A folding drone arm is held by friction, and this part carries the spring force to the friction washer. Measure along the hinge pin from the arm's centre plane.

The washer's face is at 11.0 mm; it is 13 mm outside and 8.2 inside. The fork's cheek runs from 11.4 to 19.05 mm and ends in a nose of 9 mm radius round the pin. You pass through that cheek, and we'll cut its opening to suit you. The pin is 7.96 mm. Outside the cheek, a flat ring 12 to 16 mm across pushes on you with 2 kN, and has to keep pushing as the washer wears. The arm turns 54° by hand and mustn't turn you with it; friction is about 0.3. Everything here gets wet with crop chemicals. 1,600 a year.

Friction tries to turn the sleeve with 0.3 x 2 kN x 5.2 mm = 3.1 N m, so it needs a key. I turn it from 12.7 mm hexagon bar and leave the last 2.5 mm as a head; the bar's own flats are the key, with no milling. Stainless 316 suits the chemicals.

The body is 12.46 mm across, to slide in a 12.5 mm hole, and its 8 mm bore is reamed for the pin. The length is 9.05 mm, from the washer's face to 1 mm beyond the cheek. Without that 1 mm a 16 mm ring would press on the cheek and the washer would get nothing. The head reaches 1.5 mm into the cheek, so cut it a slot 12.8 mm wide and 2 mm deep, from 8.5 mm behind the pin's axis out through the nose. Give its closed end corners of 3.5 mm radius; a full round end would catch the head's corners. That leaves 0.5 mm for wear before the head lands on the slot's floor. The end bears on the washer with about 38 MPa. Chamfers of 0.3 mm ease the edges of the bore and the pressing end.

CAD program (CadQuery, mm):

```python
"""Pressure sleeve. Slides in the fork's cheek and presses the thrust washer with its end, which lies on z = 0."""

import cadquery as cq

PIN_D = 8
PIN_PLAY = 0.04
THRUST_WASHER_T = 1.5
THRUST_RECESS = 0.5
HEAD_W = 20
FORK_W = 38.1
FORK_PLAY = 0.4  # all on the side of the pressure sleeve
FORK_INSIDE = HEAD_W + 2 * (THRUST_WASHER_T - THRUST_RECESS) + FORK_PLAY
PRESSURE_D, PRESSURE_AF, PRESSURE_HEAD_T, PRESSURE_PROUD = 12.5, 12.7, 2.5, 1
PRESSURE_Y = (FORK_INSIDE - FORK_PLAY) / 2
PRESSURE_L = FORK_W / 2 + PRESSURE_PROUD - PRESSURE_Y

r, c = (PRESSURE_D - PIN_PLAY) / 2, 0.3
head = (
    cq.Workplane("XY", origin=(0, 0, PRESSURE_L))
    .polygon(6, PRESSURE_AF, circumscribed=True)
    .extrude(-PRESSURE_HEAD_T)
    .rotate((0, 0, 0), (0, 0, 1), 30)
)
sleeve = (
    cq.Workplane("XY")
    .circle(r)
    .extrude(PRESSURE_L)
    .faces("<Z")
    .chamfer(c)
    .union(head)
    .faces(">Z")
    .workplane()
    .hole(PIN_D)
    .edges(cq.selectors.RadiusNthSelector(0))
    .chamfer(c)
)

result = sleeve
```
